A camera head in an aircraft's nose slides 45 mm down for work. This part guides and drives it; we need 100 a year.

Take the head's vertical axis as datum, and z 0 on top of four rubber mounts with M3 threads, at (-27, ±17) and (17, ±29). Two 5 mm rods at (0, ±27) rise and fall with the head, in polymer bushes 7 mm in outer diameter and 8 mm long. When stowed, the head's carriage stops against this part at z -20. A deck lies from z -13 to -10, with a slot 70 × 16 mm across for whatever goes down along the rods. A 16 mm gear motor stands at (34, 31), held by two M2 screws 11 mm apart, and its 4 mm lead screw pulls with up to 45 N. The head weighs 5 N, and its wires pass up the middle.

The screw pulls 46 mm away from the head's axis, so the danger is that the rods jam. What helps is distance between the bushes. I make each guide housing 32 mm long, from the carriage's stop at z -20 up to z 12, with a bush at either end, their centres 24 mm apart. At a friction of 0.2 the drive then needs about 21 N, well under 45; at 0.26 the rods would jam, so they must stay clean.

Long housings on a thin plate, all in one piece, suit sintered PA12. The plate is 3 mm thick and follows the mounts and the motor. The housings are 11 mm across and pass the deck's slot with 2.5 mm to spare, so the rubber can work.

The bush seats are 0.2 mm oversize: the bushes are bonded in on the rods, which lines them up better than printed bores would. A 28 × 38 mm window in the middle lets the wires through.

The model, in CadQuery:

```python
"""Lift bracket. From its underside, on the rubber mounts. Each guide has a bush at either end, bonded in on the rod."""

import cadquery as cq

SIDES = (1, -1)  # right, left
CARRIAGE_Z = 64
BRACKET_Z = 94
GUIDE_Y = 27
GUIDE_D = 5
LEAD_AT = (34, 31)
BUSH_D, BUSH_L, GUIDE_Z = 7, 8, (CARRIAGE_Z + 10, BRACKET_Z + 12)  # the guides' lower and upper ends; like CARRIAGE_Z and BRACKET_Z, they count from a point 94 below this part's underside
DAMPERS = [(x, side * y) for x, y in ((-27, 17), (17, 29)) for side in SIDES]  # the rubber mounts


(x0, y0), (x1, y1) = DAMPERS[0], DAMPERS[2]
outline = [(x0 - 6, -y0 - 5), (-4, -y1 - 5.5), (x1 + 5.5, -y1 - 5.5), (x1 + 5.5, 10), (LEAD_AT[0] + 9, LEAD_AT[1] - 9), (LEAD_AT[0] + 9, LEAD_AT[1] + 9),
           (x1 + 9, LEAD_AT[1] + 9), (-4, y1 + 5.5), (x0 - 6, y0 + 5)]
plan = cq.Sketch().polygon(outline + outline[:1]).vertices().fillet(4)
window = cq.Workplane("XY").center(3, 0).rect(28, 38).extrude(3).edges("|Z").fillet(8)

bracket = (
    cq.Workplane("XY")
    .placeSketch(plan)
    .extrude(3)
    .cut(window)
    .pushPoints(DAMPERS)
    .circle(1.7)
    .cutThruAll()
    .pushPoints([LEAD_AT])
    .circle(3)
    .cutThruAll()
    .pushPoints([(LEAD_AT[0], LEAD_AT[1] + side * 5.5) for side in SIDES])
    .circle(1.15)
    .cutThruAll()
)

low, high = (z - BRACKET_Z for z in GUIDE_Z)
guides = [(0, side * GUIDE_Y) for side in SIDES]
bracket = bracket.union(cq.Workplane("XY").workplane(offset=low).pushPoints(guides).circle(11 / 2).extrude(high - low))
bracket = bracket.cut(cq.Workplane("XY").workplane(offset=low).pushPoints(guides).circle((GUIDE_D + 0.8) / 2).extrude(high - low))
for z in (low, high - BUSH_L):
    bracket = bracket.cut(cq.Workplane("XY").workplane(offset=z).pushPoints(guides).circle((BUSH_D + 0.2) / 2).extrude(BUSH_L))

result = bracket
```
